Twelve long M8 screws clamp a robot's forearm, its gear cases and a reducer together. They come out of the reducer's front flange by 15 mm, on a 256 mm circle, and need something to screw into. The same part should guide the hose that feeds the tool.

Datum: the arm's axis and the flange's front face. A 226 mm diameter body of the reducer passes through the middle. The turning wrist begins 30 mm in front of the flange. The hose is 60 mm in diameter and runs parallel to the axis, 245 mm from it and midway between two of the screws; it must slide as the wrist turns, and pulls with up to 200 N.

The joint passes 2.7 kNm of torque and 1.2 kNm of bending. This is far out on the arm, so keep it light. Build rate: 100 a year.

Twelve loose nuts would be awkward in front of the flange, so one ring carries all the threads. To hold 2.7 kNm by friction at 0.15, each screw must clamp with 2,700 / (12 x 0.128 x 0.15) = 11.7 kN; bending adds about 1.6 kN. Over 15 mm of M8 thread, with half the cylinder counted as metal, that is 71 MPa in shear. Aluminium 6061-T6 takes it, at a third of steel's weight.

The ring is laser-cut from 20 mm plate, which covers the screws' 15 mm and leaves 10 mm to the wrist. Its bore is 227 mm, its outside 310 mm.

The hose eye grows out of the same plate, so there is no bracket to attach. Its 64 mm hole lets the hose slide, with 12 mm of metal round it. Both edges of the hole are rounded to 3 mm with a router: edges only broken by 0.3 mm would chafe a hose that slides over them under 200 N. Hollow curves of 175 mm radius lead into the ring. The other long edges are broken by hand, and the plate is powder coated, but for the threads and the face that lies on the reducer's flange. These are masked: powder would clog the threads, and under the clamped face it would creep and slacken the screws.

CAD program (CadQuery, mm):

```python
"""Hose collar."""

import math
import cadquery as cq


def polar(radius, angle):
    return radius * math.cos(math.radians(angle)), radius * math.sin(math.radians(angle))


EDGE_BREAK = 0.3  # on the open cut edges of panels; it is ground on the flat blank by hand
R4_SPIGOT = 226
R4_CASE_PCD, R4_CASE_N = 256, 12
COLLAR_T = 20
COLLAR_D = 310
HOSE_D = 60
COLLAR_HOSE = (0, 245)
EYE_ROUND = 3  # on both edges of the eye's hole, where the hose slides


def hull(circles):
    """The outline of a band laid anticlockwise round circles (x, y, radius); a negative radius draws it in."""
    ways = []
    for (ax, ay, r), (bx, by, s) in zip(circles, circles[1:] + circles[:1]):
        run = math.hypot(bx - ax, by - ay)
        ways.append(math.degrees(math.atan2(by - ay, bx - ax) - math.acos((r - s) / run)))
    outline = cq.Workplane("XY")
    for i, (x, y, r) in enumerate(circles):
        arrive, leave = ways[i - 1], ways[i]
        sweep = (leave - arrive) % 360 - 360 * (r < 0)
        start, middle, end = [
            (x + dx, y + dy) for dx, dy in (polar(r, arrive + sweep * f) for f in (0, 0.5, 1))
        ]
        outline = outline.lineTo(*start) if i else outline.moveTo(*start)
        outline = outline.threePointArc(middle, end)
    return outline.close()


def make_hose_collar():
    """The nut ring of the A4 reducer, with the dress hose's eye."""
    part = (
        hull([(0, 0, COLLAR_D / 2), (230, 250, -175), (*COLLAR_HOSE, HOSE_D / 2 + 14), (-230, 250, -175)])
        .moveTo(0, 0)
        .circle((R4_SPIGOT + 1) / 2)
        .extrude(COLLAR_T)
        .faces("|Z")
        .edges()
        .chamfer(EDGE_BREAK)
    )
    # a bolt circle that straddles the x axis
    bolts = (
        cq.Workplane("XY")
        .polarArray(R4_CASE_PCD / 2, 180 / R4_CASE_N, 360, R4_CASE_N)
        .circle(8 / 2)
        .extrude(COLLAR_T)
    )
    eye = cq.Workplane("XY").center(*COLLAR_HOSE).circle(HOSE_D / 2 + 2).extrude(COLLAR_T)
    return (
        part.cut(bolts)
        .cut(eye)
        .edges("%CIRCLE")
        .filter(lambda edge: abs(edge.radius() - HOSE_D / 2 - 2) < 0.1)
        .fillet(EYE_ROUND)
    )


result = make_hose_collar()
```
